This lever carries the backing anvil of a hand-squeezed hole punch. Its datum is the main pivot: +y runs to the jaw, and +x to the side that the anvil faces.

- Pivot: a rivet with a 7 mm shoulder and a 5.5 mm tail.
- A second lever, 14 mm wide, crosses inside this one at the pivot, from the tail's -x side to the jaw's +x side. It swings 11° between its stops.
- Anvil: 13 mm disc, seat centre (6.8, 47.2), facing 14° from +x toward the tail. Its 6.5 mm stem has flats 5.5 mm apart.
- Stop rivets at (-4.4, 18.5) and (4.4, -26.6), and a handle rivet at (-1.4, -62.2): 6 mm shoulders, 5 mm tails. The handle rivet clamps a 14 mm width; the others clamp 18.4 mm.
- The handle's arm needs 10 mm of width inside the tail.
- Anvil load: 760 N working, 1,760 N abuse without set.
- Dry indoor use, damp hands.
- 100,000 a year.

The other lever has to pass through, so this one is a channel with its back left out at the crossing. It is 2 mm C45 strip, blanked with a slot there and pressed in two stages with an anneal between. It is then trimmed, pierced, hardened to 42 HRC and painted.

Outside it is 18.4 mm wide, which leaves 0.2 mm a side around the 14 mm lever. Behind the crossing it narrows to 14 mm outside and 10 mm inside, for the handle's rivet and arm. Inside bends are 4 mm, twice the sheet.

The throat has only its two walls, about 15 mm deep. At 1,760 N they carry 1,760 x 28 mm = 49 Nm, or about 330 MPa. The corner will see more, hence the hardening and the large radius there.

Front holes clear the rivets' shoulders, and rear holes only their tails, so each shoulder stops on the rear wall. A 7 x 5.7 mm slot holds the anvil's flats.

The part in FreeCAD (millimetres):

```python
"""Anvil lever."""

import math

import FreeCAD as App
import Part
from FreeCAD import Vector

PLAY = 0.2  # between walls, and on the diameter of a pivot
CENTRE = Vector(4.4, -32.5, 0)
JAW_RIVET, SIDE_RIVET = Vector(-11, 15.5, 0), Vector(14, -23, 0)
MAIN_D = 7
MAIN_TAIL = 5.5
PIN_D = 6
PIN_TAIL = 5
TAIL_PLAY = 0.15
SHEET, BEND_R = 2, 4
NARROW = 14
WIDE = NARROW + 2 * (PLAY + SHEET)
ANVIL_LEAN = 22
TAIL_BACK, JOGGLE = 13.7, (-31, -46)  # the tail narrows to the other lever's width
SEAT, SEAT_ANGLE = Vector(6.8, 47.2, 0), -14  # the anvil's seat on the jaw's back


def leaning(at, angle):
    """A frame at a point of the plan, turned by angle."""
    return App.Placement(at, App.Rotation(Vector(0, 0, 1), angle))


ON_SEAT = leaning(SEAT, SEAT_ANGLE)
JAW_BACK = [ON_SEAT.multVec(Vector(x, y, 0)) for x, y in ((0, 11.7), (0, -20))]
BACK_LINE = [(-20, 62, 0), *((p.x, p.y, r) for p, r in zip(JAW_BACK, (6.3, 8))),
             (5, 22, 6), (17, 14, 12), (17, -14, 20), (TAIL_BACK, -24, 8), (TAIL_BACK, -75, 0), (-20, -75, 0)]
ANVIL_SIDE = [(10, 58.8, 0), (4.8, 58.2, 2.5), (1, 48.5, 30), (-7.6, 34.5, 40), (-11.8, 18, 50), (-12, -6, 50), (-7.5, -21, 30),
              (-2.4, -33, 25), (-1.5, -52, 6), (-9.5, -60.5, 6), (-3, -71.5, 6), (15, -56, 0), (15, -30, 0),
              (11.3, -23, 10), (10, 7.5, 8), (5, 14, 12), (3.8, 23, 0), (16, 30, 0), (16, 58.8, 0)]
HANDLE_LEAN = 4.5
RIGHT = leaning(CENTRE, HANDLE_LEAN)
TAIL_PIN = Vector(15.5, -27, 0)
RIGHT_PIN = RIGHT.multVec(TAIL_PIN)
STEM_FLATS = 5.5
STEM_SLOT = 7


def outline(corners):
    """A flat face within corners (x, y, radius)."""
    points = [Vector(x, y, 0) for x, y, _ in corners]
    bends = []  # a sharp corner's point, or the start, middle and end of its arc
    for i, (_, _, r) in enumerate(corners):
        corner = points[i]
        if not r:
            bends.append([corner])
            continue
        before = (points[i - 1] - corner).normalize()
        after = (points[(i + 1) % len(points)] - corner).normalize()
        half = before.getAngle(after) / 2
        reach = r / math.tan(half)
        middle = corner + (before + after).normalize() * (r / math.sin(half) - r)
        bends.append([corner + before * reach, middle, corner + after * reach])
    edges = []
    for last, bend in zip(bends[-1:] + bends[:-1], bends):
        edges.append(Part.LineSegment(last[-1], bend[0]).toShape())
        if len(bend) == 3:
            edges.append(Part.Arc(*bend).toShape())
    return Part.Face(Part.Wire(edges))


def prism(plane, face, reach):
    """The solid over a face of the plane, reaching as far to both sides."""
    solid = face.translated(Vector(0, 0, -reach)).extrude(Vector(0, 0, 2 * reach))
    if plane == "YZ":
        solid = solid.rotated(Vector(0, 0, 0), Vector(1, 1, 1), 120)  # x to y, y to z, z to x
    return solid


def within(lean, point):
    """A point of the plan, in the frame of a piece that leans."""
    return leaning(Vector(0, 0, 0), -lean).multVec(point)


def rivet_holes(at, d, tail):
    """The holes of a shoulder rivet, in the front wall and in the rear one."""
    return (at, d + PLAY), (at, tail + TAIL_PLAY)


CORNERS = (-1, -1), (1, -1), (1, 1), (-1, 1)
ANVIL_HOLES = [rivet_holes(Vector(0, 0, 0), MAIN_D, MAIN_TAIL),
               *(rivet_holes(within(ANVIL_LEAN, at), PIN_D, PIN_TAIL) for at in (JAW_RIVET, SIDE_RIVET, RIGHT_PIN))]
STEM_Y = ON_SEAT.multVec(Vector(-SHEET / 2, 0, 0)).y
STEM_HOLE = [(STEM_Y + y * STEM_SLOT / 2, z * (STEM_FLATS + PLAY) / 2, SHEET) for y, z in CORNERS]  # (y, z, radius)


def anvil_lever_form(inset):
    """The solid that the anvil lever's outside (inset 0) or inside (inset SHEET) lies on."""
    wide, narrow = WIDE / 2 - inset, NARROW / 2 - inset
    plan = [(65, wide, 0), (JOGGLE[0], wide, 25 - inset), (JOGGLE[1], narrow, 25 + inset), (-80, narrow, 0)]
    back_line = outline(BACK_LINE[::-1])
    if inset:
        back_line = back_line.makeOffset2D(-inset, join=2)
    form = prism("XY", back_line, WIDE).common(
        prism("YZ", outline(plan + [(y, -z, r) for y, z, r in plan[::-1]]), 40)
    ).removeSplitter()
    edges = [
        e for e in form.Edges
        if abs(e.CenterOfMass.z) > 1 and max(v.X for v in e.Vertexes) > 0 and e.CenterOfMass.y > -72
    ]
    return form.makeFillet(BEND_R + SHEET - inset, edges)


lever = (
    anvil_lever_form(0)
    .cut(anvil_lever_form(SHEET))
    .common(prism("XY", outline(ANVIL_SIDE), WIDE))
)
for pair in ANVIL_HOLES:
    for (at, d), way in zip(pair, (1, -1)):
        lever = lever.cut(Part.makeCylinder(d / 2, WIDE, at, Vector(0, 0, way)))
lever = lever.cut(prism("YZ", outline(STEM_HOLE), 20))

result = lever.removeSplitter()
Part.show(result)
```
